A drone's battery drops into a well from above and must lock by itself. A gloved finger frees it from outside. Datum: a fixed 3 mm cross pin in the well; x toward the battery, z up, in mm.

- Battery: its back face is at x 13.8, with a pocket 9 wide and 1.9 deep. The pocket's sill is at z -4.2.
- Guide: 8.6 wide, from z -4.05 to 4.35, ending at x 13.5.
- Travel: 3 mm straight back, limited by the cross pin.
- Spring: 4 mm in diameter, 10.8 long when fitted, standing on the pin. It pushes with about 3.5 N locked and 8 N drawn back.
- Body shell: its outside is at about x -7.6 at this height and curves inward below, with a slot 9 wide.
- Load: 21 N upward from the battery's ejector.
- 100 a year, used outdoors.

A straight sliding bolt does the whole job in one piece, with the finger hook as its outer end. At 100 a year I print it in ASA. It lies on its side, so the layers run along the nose and round the hook and bending does not pull them apart.

The bolt is 8 mm wide and 7.6 mm high and slides freely in its guide. Its nose enters the battery by 1.7 mm. The top of the nose is a steep ramp, so the battery pushes the bolt back on its way down. The underside is flat: 21 N upward presses on some 14 mm² and cannot drive the bolt back.

A slot 6 mm long round the cross pin sets the 3 mm of travel. The spring lies in a pocket 4.5 mm wide, open at the top for fitting.

The hook's inner face is 21 mm behind the pin, which leaves over 13 mm to the shell for a glove. It reaches 16 mm down, is 3.5 mm thick and ends in a small lip.

The model, in OpenSCAD:

```openscad
// Battery catch. A sprung bolt with a ramp on its nose and a hook for the finger; x from its pin.

$fn = 96;
eps = 0.01;

DOWEL_D = 3;
SPRING_L = 10.8;
SPRING_POCKET = 4.5;
BATTERY_X = -50.5;
BATTERY_L = 53;
CATCH_AT = [-90.8, 94.8];
CATCH_W = 8;
CATCH_H = 7.6;
CATCH_BITE = 1.7;
CATCH_TRAVEL = 3;
// room for a gloved finger between hook and belly
HOOK_OUT = 21;
HOOK_T = 3.5;
HOOK_DEEP = 16;
HOOK_LIP = 1.5;

BATTERY_BACK = BATTERY_X - BATTERY_L / 2;
CATCH_TIP = BATTERY_BACK + CATCH_BITE;

tip = CATCH_TIP - CATCH_AT[0];
half = CATCH_H / 2;
back = -HOOK_OUT - HOOK_T;

// Arc of radius r in the square corner p; u and v point along its sides,
// to the previous and to the next corner.
function fillet(p, u, v, r) =
    let (steps = $fn / 4)
    [for (i = [0 : steps])
        let (t = 90 * i / steps)
        p + r * (u + v) - r * (v * cos(t) + u * sin(t))];

// A box between two values on each axis.
module slab(x, y, z) {
    translate([x[0], y[0], z[0]])
        cube([x[1] - x[0], y[1] - y[0], z[1] - z[0]]);
}

module rounded_rectangle(size, r) {
    offset(r = r)
        square([size[0] - 2 * r, size[1] - 2 * r], center = true);
}

module side() {
    hook = concat(
        fillet([back, half], [1, 0], [0, -1], 1.2),
        fillet([back, -HOOK_DEEP], [0, 1], [1, 0], 1.2),
        fillet([HOOK_LIP - HOOK_OUT, -HOOK_DEEP], [-1, 0], [0, 1], 1.2),
        [[HOOK_LIP - HOOK_OUT, 2 - HOOK_DEEP], [-HOOK_OUT, 4 - HOOK_DEEP]],
        fillet([-HOOK_OUT, -half], [0, -1], [1, 0], 2)
    );
    difference() {
        polygon(concat([[tip, -half], [tip, 1 - half], [tip - 2.4, half]], hook));
        translate([CATCH_TRAVEL / 2, 0])
            rounded_rectangle([DOWEL_D + CATCH_TRAVEL, DOWEL_D + 0.6], 0.5);
    }
}

module catch() {
    difference() {
        rotate([90, 0, 0])
            linear_extrude(height = CATCH_W, center = true)
                side();
        slab([-DOWEL_D / 2, DOWEL_D / 2 + SPRING_L],
             [-SPRING_POCKET / 2, SPRING_POCKET / 2],
             [-SPRING_POCKET / 2, half + eps]);
    }
}

catch();
```
